Two horizontal steel plates form the chassis of an indoor service robot. Four of these parts hold them apart and tie them together.

- The lower plate is 6 mm thick; its top is the datum. The upper plate is 4 mm thick, with its underside at 62 mm.
- Both have 6.6 mm holes for M6 screws on the part's axis. The screws reach 10 mm into the part from below and 8 mm from above.
- The four stand on a rectangle of 160 × 120 mm.
- An opening in the lower plate passes 8.5 mm from the axis, and a moving arm 10 mm from it.
- A push on the robot's mast pulls or presses each part with up to 240 N.
- Indoors, with some damp from cleaning.
- Needed: 1,200 a year.

A push of 240 N is little; what loads this post is the clamping of its M6 screws. I make it a plain round spacer, 62 mm long, with a thread in each end, turned from 14 mm bar.

At 14 mm the foot stays 1.5 mm inside the edge of the plate's opening and 3 mm clear of the arm. After the 0.5 mm chamfers and the 6.6 mm screw hole, about 98 mm² of seat remains. A screw tightened to 9 kN presses that with 92 MPa, which the steel stands.

The threads are 12 mm deep, with 3 mm more of core hole for the tap's lead, so the longer screw, at 10 mm, doesn't bottom. Both ends are alike, and the post can't go in upside down. Free-cutting steel suits the two tapped holes, and blackening protects it indoors without building up on the end faces that set the distance.

The model, in CadQuery:

```python
"""Deck post."""

import cadquery as cq

PLATE_Z = 75
PLATE_T = 6
LIDAR_DECK_Z = 143
PLATE_TOP = PLATE_Z + PLATE_T


def post(d, length, thread, deep):
    """A spacer with a thread in each end."""
    part = cq.Workplane("XY").circle(d / 2).extrude(length).edges("%CIRCLE").chamfer(0.5)
    core = thread - PITCH[thread]
    for end in ("<Z", ">Z"):
        part = part.faces(end).workplane().hole(core, deep + 3)
        part = part.faces(end).workplane().hole(thread, deep)
    return part


PITCH = {3: 0.5, 4: 0.7, 5: 0.8, 6: 1, 6.35: 0.7, 10: 1.5, 16: 1}
DECK_POST = (14, LIDAR_DECK_Z - PLATE_TOP, 6, 12)

result = post(*DECK_POST)
```
